**Link between shoulder and elbow of a 10 kg robot arm**
- Joins two reducer outputs on parallel axes 600 mm apart. Both output faces lie in one plane, the datum.
- Shoulder output: 130 mm across, eight M10 on a 100 mm circle. Elbow output: 94 mm, six M10 on 66 mm.
- Each output also has two holes for 10 mm spring pins (35 kN in shear) on its screw circle.
- The reducers' fixed flanges, 190 and 140 mm across, start 34 and 32 mm behind the datum. Their fixed noses, 156 and 113 mm across, reach to 8 mm behind it. The link turns round them, clear of the housings that they are screwed to, 58 and 52 mm behind the datum.
- Peak torque: 1,500 N m at the shoulder, 600 N m at the elbow.
- Eight cables of 5 to 8 mm run from one joint to the other and must be protected. They pass through bought 76 x 56 mm grommets.
- Low mass matters, since the shoulder lifts it. Screws must be reachable from outside.
- 25 a year.

A closed hollow link is stiff for its mass and hides the cables, so this is A356, sand-cast round a core with 7 mm walls. At 25 a year a pattern is affordable and a die is not.

The waist is 152 mm wide and 70 mm deep. Even the full 1,500 N m gives only about 20 N/mm² there. The two cable ports lie on the middle line of the inner face, where bending stress is lowest, and they also let the core out.

The hubs are 224 and 188 mm across, cupped to turn round the reducer flanges. A 3 mm register centres each output. The screws bear on a 16 mm web and are reached from outside, through wells that take a cover.

Pin holes share the screw circles. At the shoulder two pins carry 1,500/(2 x 0.05) = 15 kN each, under half their rating, so the joint doesn't rely on friction under aluminium.

The part in CadQuery (millimetres):

```python
"""Upper arm. x runs from the shoulder's axis to the elbow's, and z outward from the inner face; the datum, where the outputs bear, is at z = 47."""

import math
import cadquery as cq

PITCH = {3: 0.5, 4: 0.7, 5: 0.8, 6: 1, 8: 1.25, 10: 1.5, 12: 1.75, 16: 2}  # ISO 261, coarse
CLEAR = {3: 3.4, 4: 4.5, 5: 5.5, 6: 6.6, 8: 9, 10: 11, 12: 13.5, 16: 17.5}  # ISO 273, medium
DRILL_POINT = 140
LEAD_IN = 0.5
DRAFT = 1.5


def play(diameter):
    """Of a pilot in its register; wide ones scatter more."""
    return 0.08 if diameter > 100 else 0.06


def register(pilot):
    return pilot + play(pilot)


def ring(diameter, count, first=0):
    angles = [math.radians(first + 360 * k / count) for k in range(count)]
    return [(diameter / 2 * math.cos(a), diameter / 2 * math.sin(a)) for a in angles]


UPPER_ARM = 600
A2_REDUCER = dict(flange=190, nose=156, out=130, out_circle=100, out_bolt=10, out_bolts=8, out_first=22.5)
A3_REDUCER = dict(flange=140, nose=113, out=94, out_circle=66, out_bolt=10, out_bolts=6, out_first=0)
RECESS = 3
OUTPUT_PIN = 10
WITNESS = (2, 3)
TOOLING_HOLE = 6.6  # screws hold the castings on the mill by these
ARM_T = 84
ARM_PARTING = 55
ARM_WALL = 7
SHOULDER_HUB, ELBOW_HUB, HUB_RECESS, HUB_WELL = 224, 188, 140, 119
ARM_SEAT = 47
HUB_SCREW_Z = 63
HUB_LEDGE = 74
HUB_COVER_CIRCLE = 129
HUB_DISH, HUB_WEB = 36, (52, 58)
ARM_ROWS = [
    (30, -98, 98, 3, 79, 4, ARM_PARTING),
    (120, -93, 93, 3, 79, 4, ARM_PARTING),
    (300, -76, 76, 6, 76, 3.5, ARM_PARTING),
    (440, -79, 79, 5, 77, 3.5, ARM_PARTING),
    (570, -86, 86, 3, 79, 4, ARM_PARTING),
]
ARM_ROOM, ARM_PORTS, ARM_PORT = (122, 495), (190, 420), (76, 56)


def lathe(profile, x):
    """Revolves corners (diameter, z) about the upright axis at x; a third number rounds the corner."""
    sketch = cq.Sketch().polygon([(p[0] / 2, p[1]) for p in [*profile, profile[0]]])
    for d, z, radius in (p for p in profile if len(p) > 2):
        corner = cq.NearestToPointSelector((d / 2, z, 0))
        sketch = sketch.reset().vertices(corner).fillet(radius)
    return (
        cq.Workplane("XZ", origin=(x, 0, 0))
        .placeSketch(sketch.reset())
        .revolve(360, (0, 0, 0), (0, 1, 0))
    )


def tap_drill(size, depth):
    """The cutter for a blind thread, drilled two and a half pitches deeper."""
    pitch = PITCH[size]
    core, end = (size - pitch) / 2, depth + 2.5 * pitch
    tip = end + core / math.tan(math.radians(DRILL_POINT / 2))
    return (
        cq.Workplane("XZ")
        .polyline([(0, 0), (size / 2, 0), (size / 2, -depth), (core, -depth), (core, -end), (0, -tip)])
        .close()
        .revolve(360, (0, 0, 0), (0, 1, 0))
        .val()
    )


def oval(x, y0, y1, z0, z1, power, mid):
    """The outline across x, widest at height mid; the power says how full its halves are, and both lean in by the draft."""
    y, half, edges = (y0 + y1) / 2, (y1 - y0) / 2, []
    for high in (z1 - mid, z0 - mid):
        inward = lean(high)
        fine = []
        for k in range(401):
            t = k * math.pi / 400
            rise = abs(math.sin(t)) ** (2 / power) if 0 < k < 400 else 0
            across = math.copysign(abs(math.cos(t)) ** (2 / power), math.cos(t))
            fine.append(cq.Vector(x, y + (half - inward * rise) * across, mid + high * rise))
        run = [0]
        for a, b in zip(fine, fine[1:]):
            run.append(run[-1] + (b - a).Length)
        points = [fine[0]]
        for k in range(1, 12):
            s = run[-1] * k / 12
            i = max(j for j, r in enumerate(run) if r <= s)
            points.append(fine[i] + (fine[i + 1] - fine[i]) * ((s - run[i]) / (run[i + 1] - run[i])))
        points.append(fine[-1])
        ways = [cq.Vector(0, -inward, way * high).normalized() * (run[-1] / 12) for way in (1, -1)]
        edges.append(cq.Edge.makeSpline(points, tangents=ways, parameters=list(range(13)), scale=False))
    return cq.Wire.assembleEdges(edges)


def lofted(rows, wall=0, count=16):
    """A smooth solid along x through rows (x, y0, y1, z0, z1, fullness, widest height), or the room inside its wall."""
    flat = [(x, y0 + wall, y1 - wall, z0 + wall, z1 - wall, n, mid) for x, y0, y1, z0, z1, n, mid in rows]
    rates = [[(v - u) / (b[0] - a[0]) for u, v in zip(a, b)] for a, b in zip(flat, flat[1:])]
    slopes = [
        rates[0],
        *([2 * p * q / (p + q) if p * q > 0 else 0 for p, q in zip(a, b)] for a, b in zip(rates, rates[1:])),
        rates[-1],
    ]
    sections = []
    for i in range(count):
        x = flat[0][0] + (flat[-1][0] - flat[0][0]) * i / (count - 1)
        k = max(j for j in range(len(flat) - 1) if flat[j][0] <= x)
        h = flat[k + 1][0] - flat[k][0]
        t = (x - flat[k][0]) / h
        sections.append(oval(*[
            (1 + 2 * t) * (1 - t) ** 2 * a + t * (1 - t) ** 2 * h * p + t * t * (3 - 2 * t) * b + t * t * (t - 1) * h * q
            for a, b, p, q in zip(flat[k], flat[k + 1], slopes[k], slopes[k + 1])
        ]))
    return cq.Workplane(obj=cq.Solid.makeLoft(sections))


def lean(height, angle=DRAFT):
    return abs(height) * math.tan(math.radians(angle))


def keel(a, b, low, parting, high, angle=1):
    """A section from a to b at the parting that narrows both ways by the draft."""
    down, up = lean(parting - low, angle), lean(high - parting, angle)
    return [(a, parting), (a + down, low), (b - down, low), (b, parting), (b - up, high), (a + up, high)]


def output_bolts(r):
    return ring(r["out_circle"], r["out_bolts"], r["out_first"])


def output_pins(r):
    return ring(r["out_circle"], 2, r["out_first"] + 180 / r["out_bolts"])


STOCK = 3

HUBS = [(0, SHOULDER_HUB, A2_REDUCER), (UPPER_ARM, ELBOW_HUB, A3_REDUCER)]
HUB_COVER_SCREWS = ring(HUB_COVER_CIRCLE, 4, 45)


def upper_arm_outer():
    body = lofted(ARM_ROWS)
    for x, d, r in HUBS:
        body = body.union(lathe([(0, 0), (d - 4, 0, 4), (d, ARM_PARTING), (d - 2.5, ARM_T, 12), (0, ARM_T)], x))
    for x, d, r in HUBS:
        cup, well = ARM_SEAT - RECESS, HUB_SCREW_Z + STOCK
        body = body.cut(lathe([
            (0, -1), (r["flange"] + 11, -1), (r["flange"] + 7, 27, 3), (r["nose"] + 14, 28, 3),
            (r["nose"] + 10, cup, 3), (HUB_DISH + 2, cup), (HUB_DISH, HUB_WEB[0], 3), (0, HUB_WEB[0]),
        ], x))
        body = body.cut(lathe([
            (0, ARM_T + 1), (HUB_WELL - 4, ARM_T + 1), (HUB_WELL - 6, well, 3),
            (HUB_DISH + 2, well), (HUB_DISH, HUB_WEB[1], 3), (0, HUB_WEB[1]),
        ], x))
    return body


def upper_arm_room():
    """The cable way, with its two ports in the inner face."""
    length = (
        cq.Workplane("XZ")
        .polyline(keel(*ARM_ROOM, -10, ARM_PARTING, ARM_T + 10, 2))
        .close()
        .extrude(120, both=True)
    )
    ports = (
        cq.Workplane(cq.Plane((0, 0, 30), (1, 0, 0), (0, 0, -1)))
        .pushPoints([(x, 0) for x in ARM_PORTS])
        .placeSketch(cq.Sketch().rect(*ARM_PORT).vertices().fillet(20).reset())
        .extrude(60, taper=2)
    )
    return lofted(ARM_ROWS, ARM_WALL).intersect(length).union(ports)


arm = upper_arm_outer().cut(upper_arm_room())
cover_tap = tap_drill(4, 9)
for x, _, r in HUBS:
    top = cq.Workplane("XY", origin=(x, 0, ARM_T))
    ledge = cq.Workplane("XY", origin=(x, 0, HUB_LEDGE))
    floor = cq.Workplane("XY", origin=(x, 0, HUB_SCREW_Z))
    web = HUB_SCREW_Z - ARM_SEAT

    # The output's seat with its lead-in
    bore, cup = register(r["out"]), ARM_SEAT - RECESS
    arm = arm.cut(lathe([
        (0, cup), (bore + 2 * LEAD_IN, cup), (bore, cup + LEAD_IN), (bore, ARM_SEAT), (0, ARM_SEAT),
    ], x))

    arm = arm.copyWorkplane(top).cboreHole(HUB_WELL, HUB_RECESS, ARM_T - HUB_LEDGE, ARM_T - HUB_SCREW_Z)
    arm = arm.copyWorkplane(floor).pushPoints(output_bolts(r)).hole(CLEAR[r["out_bolt"]], web)
    arm = arm.copyWorkplane(floor).pushPoints(output_pins(r)).hole(OUTPUT_PIN, web)

    # A zero mark. Two of them across a joint, set in line, find the motor's turn, and its absolute encoder the rest
    mark = (math.copysign(HUB_RECESS / 2 + 6, x - UPPER_ARM / 2), 0)
    arm = arm.copyWorkplane(top).pushPoints([mark]).hole(*WITNESS)

    arm = arm.copyWorkplane(ledge).pushPoints(HUB_COVER_SCREWS).cutEach(lambda loc: cover_tap.moved(loc), True)
    arm = arm.copyWorkplane(floor).pushPoints([(0, 0)]).hole(TOOLING_HOLE, web)

result = arm
```
